- A small ring on which an air valve closes, inside the lid of a spirit measure.
- The lid is acetal. A 5 mm bore opens downwards into a flat recess; that recess face is the datum, heights upwards.
- An air passage of 2 mm diameter enters the bore from the side, centred at 3.8 mm. It must stay open.
- The valve's O-ring, 1.5 mm inside with a 1.5 mm cord, lands on the part's upper face at 2.5 mm, pressed by 1.3 N.
- Through the part runs the valve's pin, 1.6 mm thick, with a bead of 2.2 mm. Air flows round it.
- The spirit inlet's edge is 3.6 mm from the bore's axis and must not be covered.
- Put in from below after the valve, and never taken out. Spirits and warm water.
- 120 a year.

The seat goes in last, so it has to hold itself. It is turned 5.09 mm in diameter, 0.09 mm tight in the lid's bore, and a small taper at the top leads it in. Acetal in acetal swells and shrinks alike, but it relaxes under lasting stress, so the press fit weakens with time. With only 1.5 mm of lid round the bore it starts at about 12 MPa on 35 mm², which at a friction of 0.2 holds some 80 N. A quarter of that is still 20 N, against the 1.3 N with which the valve pushes the seat down.

A flange of 6.4 mm, 0.8 mm thick, stops against the recess face and sets the height of the sealing face. Its edge reaches 3.2 mm from the axis and stays clear of the inlet.

The body is 2.5 mm long, so it ends 0.3 mm below the side passage and leaves it fully open. The 2.6 mm bore passes the 2.2 mm bead and leaves a ring around the pin for air. The O-ring touches on a circle of about 3 mm, just outside the bore, where the face is flat.

Everything is cut in one chucking from rod, which keeps face and bore square to each other.

The model, in OpenSCAD:

```openscad
// Vent seat.

$fn = 96;

AIR_VALVE_D = 5;
VENT_SEAT_L = 2.5;
VENT_SEAT_BORE = 2.6;
VENT_SEAT_FLANGE = 6.4;
VENT_RIM = 0.8;

// The (radius, height) outline of a round piece.
module vent_seat_profile() {
    r = AIR_VALVE_D / 2 + 0.045;  // 0.09 tight in the lid
    bore_r = VENT_SEAT_BORE / 2;
    polygon([
        [bore_r, -VENT_RIM],
        [VENT_SEAT_FLANGE / 2, -VENT_RIM],
        [VENT_SEAT_FLANGE / 2, 0],
        [r, 0],
        [r, VENT_SEAT_L - 0.3],
        [r - 0.2, VENT_SEAT_L],
        [bore_r, VENT_SEAT_L]
    ]);
}

rotate_extrude() vent_seat_profile();
```
